- A crossed roller bearing has an outer race in two halves; this is the half next to the gearbox housing. Its fit against the other half sets the roller preload.
- Datum: the housing's seat, z = 0.
- Housing spigot: 48.98 across, 3 high, with an O-ring on it.
- Rollers: 26, 4 x 3.8, crossed at 45°, on a 42.5 circle at z = 7.5.
- Upper half: meets this one at z = 7 and surrounds it with a 60.5 bore.
- Ten M3 screws on a 56 circle from 27° pass by into the housing.
- Five M3 screws on that circle, from 45°, pull the halves together and reach 6.5 below the joint.
- Tilt 73 N m, axial 2,030 N, radial 1,360 N.
- Make 1,500 a year.

Preload has to be adjustable, so the top is one plain flat face that can be lapped. Everything else is fixed from the seat below.

100Cr6 tube is turned, notched and tapped. The raceway alone is induction hardened, which leaves the webs round the screws soft, and then raceway, rim, seat and faces are ground.

The outside is 60.48, a slip fit of 0.02 in the upper half. A closed 3.4 mm hole on the 56 circle would leave only 0.54 mm of wall there, so the ten housing screws pass in open notches. The five tie screws get threads right through the 7 mm height.

The lower bore is 49 and 3.2 deep. It centres on the spigot, gives the O-ring a sealing wall, and stays 0.2 clear of the spigot's end so that the race seats on its face.

CAD program (build123d, mm):

```python
"""Lower race."""

import math
from build123d import *

RING_EDGE = 0.4
LEAD = 0.3
ROOT = 0.4
RING_SCREWS = (56, 10, 27)  # hold the output bearing on the housing
RACE_SCREWS = (56, 5, 45)  # tie the two halves of its outer race together
M3, M4, M5 = 3, 4, 5
CLEAR = {M3: 3.4, M4: 4.5, M5: 5.3}
SMALL_SINK_D = 3.4
SLIP = 0.02
SPIGOT_D, SPIGOT_H = 49, 3
ROLLER_D = 4
ROLLER_CIRCLE = 42.5
RACE_GAP = 1  # between inner and outer ring
RACE_OUT_D = ROLLER_CIRCLE + RACE_GAP
VEE = ROLLER_D / math.sqrt(2)  # from a roller's centre to the apex of each groove
RELIEF_W = 1  # wheel run-out at the apex of each groove
RACE_EDGE_D = ROLLER_CIRCLE + 2 * VEE - RELIEF_W  # where the outer flanks end at that run-out
ROLLER_H = 7.5  # above the housing
LOWER_RACE_H = ROLLER_H - RELIEF_W / 2
RACE_SEAT_D = 60.5
SPIGOT_SEAT_H = SPIGOT_H + 0.2


def section(*corners):
    """Half section of a turned piece through corners (diameter, z), (diameter, z, "C", chamfer) or (diameter, z, "R", radius)."""
    with BuildSketch(Plane.XZ) as sketch:
        with BuildLine():
            Polyline([(d / 2, z) for d, z, *_ in corners], close=True)
        make_face()
        for d, z, kind, size in sorted((c for c in corners if len(c) == 4), key=lambda c: c[3]):
            corner = sketch.vertices().sort_by_distance((d / 2, z, 0))[0]
            chamfer(corner, size) if kind == "C" else fillet(corner, size)
    return sketch.sketch


def polar(r, angle):
    return r * math.cos(math.radians(angle)), r * math.sin(math.radians(angle))


def angles(count, first=0):
    return [first + 360 * k / count for k in range(count)]


def spots(circle):
    d, count, first = circle
    return [polar(d / 2, a) for a in angles(count, first)]


def at(circle, z, flipped=False):
    """The places of a hole circle at height z; flipped ones are entered from below."""
    return [Location((x, y, z), (180 * flipped, 0, 0)) for x, y in spots(circle)]


# Lower half of the outer race, a slip fit in the skirt. Its flat top is lapped to set the rollers' preload, and closed with flange sealant;
# the ring screws pass in open notches
outside, (circle_d, count, first) = RACE_SEAT_D - SLIP, RING_SCREWS
with BuildPart() as race:
    revolve(section(
        (SPIGOT_D, 0, "C", RING_EDGE), (outside, 0, "C", LEAD), (outside, LOWER_RACE_H, "C", RING_EDGE), (RACE_EDGE_D, LOWER_RACE_H),
        (RACE_OUT_D, ROLLER_H - VEE + RACE_GAP / 2), (RACE_OUT_D, SPIGOT_SEAT_H), (SPIGOT_D, SPIGOT_SEAT_H, "R", ROOT)), Axis.Z)
    with BuildSketch():
        with PolarLocations(RACE_SEAT_D / 2, count, first):
            SlotCenterToCenter(RACE_SEAT_D - circle_d, CLEAR[M3])
    extrude(amount=LOWER_RACE_H, mode=Mode.SUBTRACT)
    with Locations(*at(RACE_SCREWS, LOWER_RACE_H)):
        CounterSinkHole(M3 / 2, SMALL_SINK_D / 2, counter_sink_angle=90)

result = race.part
```
